A robot's U-bracket is driven on one side of a servo. This part carries its other arm, which must turn freely.

- Pivot: glass-filled nylon, 6.0 mm across, 2.15 mm long above an 8 mm collar, with a 0.3 mm chamfer at its end.
- Retained by a screw with a 7 mm flange, tightened against the pivot's end.
- Bracket arm: flat, fixed by four 2 mm tapping screws on a 14 mm circle.
- Load: up to 33 N sideways, swinging through 270 degrees; dry, no lubrication by the user.
- The customer fits it, without instructions to hand.
- Quantity: 50,000 a year.

Acetal slides well on nylon without grease, so the horn can be its own bearing; wear against the pivot's glass fibres is to be tested. With the horn against the flange, the pivot's chamfer and the end play leave 2.15 - 0.3 - 0.15 = 1.7 mm of it bearing. The pressure is still low: 33 N / (6 x 1.7) = 3.2 MPa.

It is a flat disc, 2 mm thick on a 2.15 mm pivot. The screw can be tightened fully on the pivot's end and the horn still has 0.15 mm of end play between collar and flange. The bore is 6.2, which leaves 0.1 a side for moulding tolerance and free turning.

The disc is 20 mm across, so that there is 2.2 mm of material outside the screw holes. These are 1.6 mm pilots right through, for the 2 mm tapping screws. With no hub or boss on either face, the customer can fit it either way up. Injection moulding forms it complete, with only a slight draft on the rim.

The model, in CadQuery:

```python
"""Idler horn. Turns freely on the idler pivot, either way up; the pivot's chamfer leads it on"""

import cadquery as cq

DRAFT = 0.5
HORN_D = 20
HORN_HOLE_CIRCLE = 14
BRACKET_PILOT_D = 1.6
IDLER_HORN_T, IDLER_HORN_BORE = 2, 6.2

horn = (
    cq.Workplane("XY")
    .circle(HORN_D / 2)
    .extrude(IDLER_HORN_T, taper=DRAFT)
    .cut(cq.Workplane("XY").circle(IDLER_HORN_BORE / 2).extrude(IDLER_HORN_T))
    .cut(
        cq.Workplane("XY")
        .polarArray(HORN_HOLE_CIRCLE / 2, 0, 360, 4)
        .circle(BRACKET_PILOT_D / 2)
        .extrude(IDLER_HORN_T)
    )
)

result = horn
```
